- Sits in a robot's wrist, between a reducer and a room full of gear grease. It carries the inner end of the reducer's input shaft and keeps the two greases apart.
- Datum: the face in the wrist on which the reducer sits; positive toward the reducer.
- The wrist has a step 60 mm across and 4 mm deep below that face, with a 54 mm opening behind.
- The reducer's flange lies on the face. Its opening is 41.8 mm, and its turning hub starts at +10 mm.
- Bearing: 8 x 16 x 5 mm, sealed, from -0.5 to +4.5. Its outer ring must be fixed; the shaft slides in it.
- Load about 15 N radial at 3,000 rpm. Warm grease may press with 0.2 bar.
- 400 a year.

The bearing must line up with the reducer, so the rim and the bearing's bore are turned in one chucking. The 15 N load is slight and 6061 is enough; the wrist stays light.

The disc is 60.03 mm across, a light press in the 60 mm step, which seals without a gasket. It is 3.5 mm thick, so it lies 0.5 mm below the reducer's face and can't lift the reducer. Grease at 0.2 bar pushes with 0.02 x 2,830 = 57 N. Should the press slip, the flange stops the disc after that 0.5 mm.

A 22 mm boss rises into the reducer's opening and ends at +7.5 mm, 2.5 mm short of the turning hub. The bearing is pressed into its 15.988 mm bore against a lip with a 13.5 mm hole. A groove behind it takes a snap ring.

The model, in build123d:

```python
"""J5 bearing plate. With its sealed bearing it also parts the J5 reducer from the mitre gears' grease.
z = 0 is the wrist's centre; the face on which the reducer sits lies at z = 18.5, and +z points toward the reducer."""

from collections import namedtuple
from build123d import *

PLAY = 0.03  # added to the rim here, for its press in the wrist's step
HOUSED = 0.012
Gear = namedtuple("Gear", "d length ring spline cup outer_circle outer_count inner_circle inner_count m o_ring face_ring")
SIZE_17 = Gear(80, 26.5, 19, 60, 43, 74, 12, 54, 16, 3, (63, 1.5), (46, 1))
B688 = (8, 16, 5, 10.6)
RETAINER = (13.5, 16.8, 1)
RETAINER_GROOVE = 1.1
FORK_GAP = 45
J5_SEAT = FORK_GAP - SIZE_17.length
J5_STEP = (60, 4)


def rounds(plane, d, z0, z1, at=((0, 0),), mode=Mode.ADD):
    """Round bosses between two levels of a plane."""
    with BuildSketch(plane.offset(z0)) as circles:
        with Locations(*at):
            Circle(d / 2)
    extrude(circles.sketch, z1 - z0, dir=plane.z_dir, mode=mode)


def holes(plane, d, z0, z1, at=((0, 0),)):
    rounds(plane, d, z0, z1, at, Mode.SUBTRACT)


def spun(plane, points, mode=Mode.ADD):
    """A profile of (r, z) or (r, z, corner radius), revolved about a plane's normal."""
    with BuildSketch(Plane(plane.origin, plane.x_dir, -plane.y_dir)) as profile:
        Polygon(*[p[:2] for p in points], align=None)
        for r, z, corner in (p for p in points if len(p) > 2):
            fillet(profile.vertices().sort_by_distance((r, z, 0))[0], corner)
    revolve(profile.sketch, Axis(plane.origin, plane.z_dir), mode=mode)


def outline_of(steps, sign=1, edge=0.3):
    """The (r, z) line of a stepped outside (sign 1) or bore (sign -1), with its free edges broken."""
    start, (d, _) = steps[0], steps[1]
    points = [(d / 2 - sign * edge, start), (d / 2, start + edge)]
    for (a, z), (b, _) in zip(steps[1:], steps[2:]):
        if abs(a - b) < 4 * edge:
            points += [(a / 2, z - edge), (b / 2, z)] if sign * (b - a) > 0 else [(a / 2, z), (b / 2, z + edge)]
        elif sign * (b - a) > 0:
            points += [(a / 2, z), (b / 2 - sign * edge, z), (b / 2, z + edge)]
        else:
            points += [(a / 2, z - edge), (a / 2 - sign * edge, z), (b / 2, z)]
    d, end = steps[-1]
    return points + [(d / 2, end - edge), (d / 2 - sign * edge, end)]


def turned(outside, inside=None):
    bore = outline_of(inside, -1) if inside else [(0, outside[0]), (0, outside[-1][1])]
    spun(Plane.XY, outline_of(outside) + bore[::-1])


BEARING_LIP = 13.5
J5_INNER = J5_SEAT - 0.5
PLATE_RETAINER = J5_INNER + B688[2]
J5_PLATE_END = PLATE_RETAINER + 3
J5_PLATE = ([J5_SEAT - J5_STEP[1], (J5_STEP[0] + PLAY, J5_INNER), (22, J5_PLATE_END)],
            [J5_SEAT - J5_STEP[1], (BEARING_LIP, J5_INNER), (B688[1] - HOUSED, J5_PLATE_END)])


def retainer_groove(plane, z):
    holes(plane, RETAINER[1], z, z + RETAINER_GROOVE)


with BuildPart() as plate:
    turned(*J5_PLATE)
    retainer_groove(Plane.XY, PLATE_RETAINER)

result = plate.part
```
